A small shock absorber in a toy chassis has a rod, a coil spring and this part, the outer half. It hangs on a 4.7 mm cross axle and turns about it by 10 degrees.

Distances run from that axle along the shock:
- The rod is acetal, with a stem 3.9 mm thick. Its split tip carries two opposite barbs, 5.0 mm across, 2.2 mm wide and 2 mm long, which point along the axle and close to enter.
- Fully out, the barbs' square backs must be stopped at 15 mm. From there the rod slides in by 5.0 mm and must not touch bottom.
- The spring is 6.8 mm outside and 6.0 mm inside. Its end bears at 21 mm and must stay centred.
- Across the shock, the neighbours on the axle leave 8.2 mm at the eye.

The spring pushes with 0.4 to 1.4 N. The rod is snapped in once, by hand. Production is 30,000 a year.

Forces are tiny, so guidance and moulding decide the shape. The body is injection moulded in ABS, against which the rod slides dry.

The eye is 7.8 mm wide with a 4.9 mm hole, loose on its axle. From it runs a barrel 7.2 mm across with a 4.1 mm bore. The stem is guided from 15 mm to the mouth at 23.5 mm, twice its own thickness, so it doesn't cock.

Two opposite windows, 2.6 mm wide, reach from 4.5 to 15 mm. The barbs snap out into them, slide there and stop on their ends. The windows also core out the thick neck beside the eye. The bore's floor lies at 7.4 mm, which leaves 0.6 mm under the rod when it is fully in.

At 21 mm a flange 7.6 mm across carries the spring, and a 5.9 mm spigot centres it from inside.

The mould's plates form the eye and the windows, and a single slide cores the bore, which is drafted behind the guide.

The part in CadQuery (millimetres):

```python
"""Shock body. Eye at the origin and barrel along +x, with the spring's seat and spigot at its mouth."""

import math
import cadquery as cq

PITCH = 8
THICK = 7.8  # of the eye, along its hole
BEAM_W = 7.4
HOLE_D = 4.9
RECESS_D = 6.2
RECESS_DEPTH = 0.8
LAND = THICK / 2 - RECESS_DEPTH  # from the middle of a hole to the floor of its recess
END_GAP = PITCH - THICK  # an element is this much shorter than its pitches
LEAD_IN = 0.3
DRAFT = 0.5
SLOPE = math.tan(math.radians(DRAFT))
FRAME_X = 3 * PITCH
BUSH_D = 7.2
TYRE_D = 49.5
AXLE_Z = TYRE_D / 2
DECK_Z = AXLE_Z + 3 * PITCH
PIVOT_X = 2 * PITCH
EYE_X = -FRAME_X
EYE_Z = AXLE_Z + PITCH
SHOCK_L = math.hypot(PIVOT_X - EYE_X, DECK_Z - EYE_Z)
BARREL_L = 21
SPIGOT_D = 5.9  # centres the spring
SPIGOT_L = 2.5
SHOCK_BORE = 4.1
WINDOW_W = 2.6
WINDOW_L = 10.5
WINDOW_END = 15  # from the body's eye
SPRING_SEAT_D = 7.6
SEAT_T = 1.2
BARB_L = 2
OVERTRAVEL = 0.6  # left under the rod when it is fully in
EYE_ARM = math.hypot(PIVOT_X - EYE_X, EYE_Z - AXLE_Z)
BUMP_RISE = DECK_Z - (THICK + BEAM_W) / 2 - AXLE_Z
BUMP_RUN = math.sqrt(EYE_ARM**2 - BUMP_RISE**2)
STROKE = SHOCK_L - math.hypot(BUMP_RUN, DECK_Z - AXLE_Z - BUMP_RISE)
BORE_FLOOR = WINDOW_END - BARB_L - STROKE - OVERTRAVEL


def pin_hole():
    """The standard pin hole along z, with a recess at each mouth; it is drafted from its middle, where two core pins meet."""
    top = LAND + RECESS_DEPTH + END_GAP
    return (
        cq.Workplane("XZ")
        .polyline([(0, 0), (HOLE_D / 2, 0), (HOLE_D / 2 + LAND * SLOPE, LAND), (RECESS_D / 2, LAND),
                   (RECESS_D / 2 + 2 * SLOPE, top), (0, top)])
        .close()
        .revolve(360, (0, 0, 0), (0, 1, 0))
        .mirror("XY", union=True)
    )


def eye_boss():
    """The round boss about a single pin hole, drafted from its middle."""
    return (
        cq.Workplane("XZ")
        .polyline([(0, 0), (BEAM_W / 2, 0), (BEAM_W / 2 - THICK / 2 * SLOPE, THICK / 2), (0, THICK / 2)])
        .close()
        .revolve(360, (0, 0, 0), (0, 1, 0))
        .mirror("XY", union=True)
    )


boss, hole = eye_boss(), pin_hole()
mouth = BARREL_L + SPIGOT_L
floor_r = SHOCK_BORE / 2 - (WINDOW_END - BORE_FLOOR) * SLOPE  # the bore is drafted behind its guide
body = (
    cq.Workplane("XY")
    .polyline([(0, 0), (BORE_FLOOR, 0), (BORE_FLOOR, floor_r), (WINDOW_END, SHOCK_BORE / 2), (mouth - LEAD_IN, SHOCK_BORE / 2),
               (mouth, SHOCK_BORE / 2 + LEAD_IN), (mouth, SPIGOT_D / 2 - LEAD_IN), (mouth - LEAD_IN, SPIGOT_D / 2),
               (BARREL_L, SPIGOT_D / 2), (BARREL_L, SPRING_SEAT_D / 2), (BARREL_L - SEAT_T, SPRING_SEAT_D / 2),
               (BARREL_L - SEAT_T, BUSH_D / 2), (0, BUSH_D / 2)])
    .close()
    .revolve(360, (0, 0, 0), (1, 0, 0))
    .union(boss)
    .cut(hole)
)

# the barbs run in this window, which also cores out the neck
window = (
    cq.Workplane("XY", origin=(WINDOW_END - WINDOW_L / 2, 0, 0))
    .rect(WINDOW_L, WINDOW_W)
    .workplane(offset=THICK / 2)
    .rect(WINDOW_L + THICK * SLOPE, WINDOW_W + THICK * SLOPE)
    .loft(ruled=True)
    .mirror("XY", union=True)
)

result = body.cut(window)
```
